Above a forklift's fork carriage stand two posts, 50 mm deep and 25 wide, with 520 mm clear between them. They reach from 549 to 767 mm above the fork blades. The carriage's upper fork bar, below them, ends 514 mm above the blades. Please tie them together, so that they stay parallel and a loose box can't slide back between them into the mast; take 1 kN pushing backwards at the middle.

The same piece carries a small sensor module: a foot of 44 x 112 mm, 76 mm tall, with two M5 screws 96 mm apart. Its plugs face forward and back, and nothing stands over it. Dry warehouse, 40 trucks a year.

A straight flat bar between the posts ties them and carries the module, and an 8 mm plate under its front edge stops the boxes that would pass under it. Both are cut from S355, 520 mm long, welded together, and welded in at both ends.

I lay the bar flat, 50 mm deep and 25 high. It then matches the posts' depth, resists the backward push on its strong axis, and offers a 50 mm shelf for the module's 44 mm foot. With 1 kN at the middle and the ends taken as hinged, it sees 1,000 x 520 / 4 = 130 N m, or 130,000 / 10,417 = 12 MPa.

It sits 694 to 719 mm above the blades, near the posts' tops, where it steadies them best. Two holes for the module's M5 screws, 48 mm either side of the middle, go through the full 25 mm.

Without the plate, 694 - 514 = 180 mm stays open above the fork bar, and a lower box can slide back there toward the mast. The plate reaches down to 560 mm above the blades, just clear of the forks' hooks, which end at 554. That leaves 560 - 514 = 46 mm, and only a box lower than this, or one small enough for the cables' window, can still pass.

Cables that rise behind the plate to the module's front plugs come forward through a window, 80 mm wide and 50 high, with its edges ground round. With 1 kN at the middle, the 50 mm of plate below the window would see 130,000 / 533 = 244 MPa even if it carried the push alone, and S355 yields at 355.

The model, in CadQuery:

```python
"""Backrest bar, placed as on the truck: x runs toward the fork tips, and z up from the floor, with the tops of the fork blades at z = 446."""

import cadquery as cq

SHIFTER_Y = 260
BAR_X = 1585
POST_W = 50
BACKREST_Z = 1140
APRON_T, APRON_Z = 8, 1006  # the plate under the bar: thickness, lower edge
WINDOW = (80, 1056, 1106)  # for the module's cables: width, z from, z to
SIDES = (-1, 1)


def block(x0, x1, y0, y1, z0, z1):
    return cq.Workplane("XY", origin=(x0, y0, z0)).box(x1 - x0, y1 - y0, z1 - z0, centered=False)


JUNCTION_SCREWS = [(BAR_X - POST_W / 2, s * 48) for s in SIDES]

bar = block(BAR_X - POST_W, BAR_X, -SHIFTER_Y, SHIFTER_Y, BACKREST_Z, BACKREST_Z + 25)
apron = block(BAR_X - APRON_T, BAR_X, -SHIFTER_Y, SHIFTER_Y, APRON_Z, BACKREST_Z)  # stops the lower boxes
window = block(BAR_X - APRON_T, BAR_X, -WINDOW[0] / 2, WINDOW[0] / 2, *WINDOW[1:])
screw_holes = (
    cq.Workplane("XY", origin=(0, 0, BACKREST_Z))
    .pushPoints(JUNCTION_SCREWS)
    .circle(5 / 2)
    .extrude(25)
)

result = bar.union(apron).cut(window).cut(screw_holes)
```
